We need the container for a sterile, disposable 60 mL sampling set, 20,000 a year. It must show its contents, with a mark every 10 mL and 5% accuracy at 60 mL.

Interfaces, measured down from the rim:
- 38-430 cap: thread 37.4 mm nominal, 1.2 mm deep, pitch 4.23 mm, between 8.7 and 19.3 mm. The cap's skirt ends at 23.8 mm.
- A flat gasket covers the rim from 28.2 to 34.2 mm diameter. A 28.2 mm spigot enters the mouth by 1.8 mm.
- A soft tube, 6.4 mm outside and 3.2 mm bore, hangs from a port 7 mm off the axis and may be pushed aside below it. It starts 6 mm above the rim, is about 108 mm long, and must curl onto the floor. It slopes through the liquid and takes up about 31 mm² of the level section.

The bottle stands in a 46 mm square pocket, with its rim at most 110 mm up. It is gamma sterilised and wiped with ethanol.

The contents must be seen after irradiation, so I choose PETG. The 18.5 mm throat is narrower than the body, which calls for blow moulding. Straight below its port the tube would reach 10.2 mm from the axis, and the throat is open only to 9.25 mm, so the funnel above it pushes the soft tube in by 1 mm.

A 41.4 mm square body leaves 2.3 mm on each side in the pocket. With 2 mm walls and rounded corners its inner section is 1,385 mm². Less 31 mm² for the tube, 10 mL stands 7.4 mm high, which sets the pitch of the six marks.

Corners of 6 mm and a heel of 4 mm help the wall to stay even as it stretches. The base is pushed up by 1 mm, so the bottle stands on its heel; so shallow a dome strips from the mould while warm.

The mouth is 30.6 mm wide. That leaves 2.2 mm under the thread root and a 1.7 mm wide land for the gasket. The thread band is drawn plain at 37.4 mm; the mould must cut it to 37.2 mm, to leave play in the cap. Blowing may thin the wall, so the first bottles should be cut open there.

The part in build123d (millimetres):

```python
"""Bottle; z = 0 is the plane it stands on, z points up, and the rim from which the brief measures down is at RIM_Z."""

from math import radians, tan
from build123d import *

BODY, CORNER, WALL, HEEL = 41.4, 6, 2, 4
SHOULDER_Z, SHOULDER_SLOPE, SHOULDER_BLEND = 52, 32, 4
PUSH_UP_D, PUSH_UP = 21, 1
WAIST_D, BEAD_D, BEAD_Z, BEAD_H = 22.5, 29.5, 63.5, 2.1
NECK_D, NECK_PITCH, THREAD_DEPTH, NECK_TURNS = 37.4, 4.23, 1.2, 2.5
FLARE_Z, THREAD_Z, LIP_D, NECK_BORE, RIM_Z = 70.8, 72, 34, 30.6, 91.3  # inside the cap the neck widens from its waist to the thread
ROOT_D, THREAD_TOP = NECK_D - 2 * THREAD_DEPTH, THREAD_Z + NECK_TURNS * NECK_PITCH
TICKS, TICK_Z, TICK_PITCH, TICK_X = 6, 9.6, 7.4, -7.5  # one for each 10 mL, with the dip tube in place
TICK_LENGTH, TICK_W, TICK_DEPTH = 4.2, 0.6, 0.35


def bottle_form(inset):
    """The bottle's outside, or with inset = WALL the room in it."""
    slope = tan(radians(SHOULDER_SLOPE))
    cone = [(r, SHOULDER_Z + (BODY / 2 - r) * slope) for r in (BODY, WAIST_D / 2)]
    # The neck is thick under its thread: its bore runs straight from the mouth into the funnel above the waist
    bore = [(NECK_BORE / 2 + inset, z) for z in (FLARE_Z, RIM_Z + 10)]
    neck = [(ROOT_D / 2, FLARE_Z), (NECK_D / 2, THREAD_Z), (NECK_D / 2, THREAD_TOP), (LIP_D / 2, THREAD_TOP + 1.5), (LIP_D / 2, RIM_Z + 10)]
    with BuildPart() as round_form:
        with BuildSketch(Plane.XZ) as outline:
            Polygon((BODY, -5), *cone, (WAIST_D / 2, BEAD_Z + BEAD_H), *(bore if inset else neck), (-5, RIM_Z + 10), (-5, -5), align=None)
            fillet(outline.vertices().sort_by_distance((*cone[1], 0))[0], SHOULDER_BLEND)
            if inset:
                offset(amount=-inset, kind=Kind.INTERSECTION)
            split(bisect_by=Plane.YZ)
        revolve(axis=Axis.Z)
    with BuildPart() as form:
        with BuildSketch(Plane.XY.offset(inset)):
            RectangleRounded(BODY - 2 * inset, BODY - 2 * inset, CORNER - inset)
        extrude(amount=RIM_Z + 5 - inset)
        add(round_form.part, mode=Mode.INTERSECT)
        shoulder = [e for e in form.edges() if 40 < e.bounding_box().min.Z and e.bounding_box().max.Z < SHOULDER_Z + 0.5]
        fillet(shoulder, SHOULDER_BLEND - inset)
        fillet(form.edges().group_by(Axis.Z)[0], HEEL - inset)
        dome = (PUSH_UP_D ** 2 / 4 + PUSH_UP ** 2) / (2 * PUSH_UP)
        with Locations((0, 0, PUSH_UP - dome)):
            Sphere(dome + inset, mode=Mode.SUBTRACT)
    return form.part


def bottle_outside():
    with BuildPart() as outside:
        add(bottle_form(0))
        with BuildSketch(Plane.XZ):
            with Locations((0, BEAD_Z)):
                SlotOverall(BEAD_D, BEAD_H)
            split(bisect_by=Plane.YZ)
        revolve(axis=Axis.Z)
        with Locations(*[(TICK_X, -BODY / 2, TICK_Z + k * TICK_PITCH) for k in range(TICKS)]):
            Box(TICK_LENGTH, 2 * TICK_DEPTH, TICK_W, mode=Mode.SUBTRACT)
    return outside.part


with BuildPart() as bottle:
    add(bottle_outside())
    add(bottle_form(WALL), mode=Mode.SUBTRACT)
    split(bisect_by=Plane.XY.offset(RIM_Z), keep=Keep.BOTTOM)

result = bottle.part
```
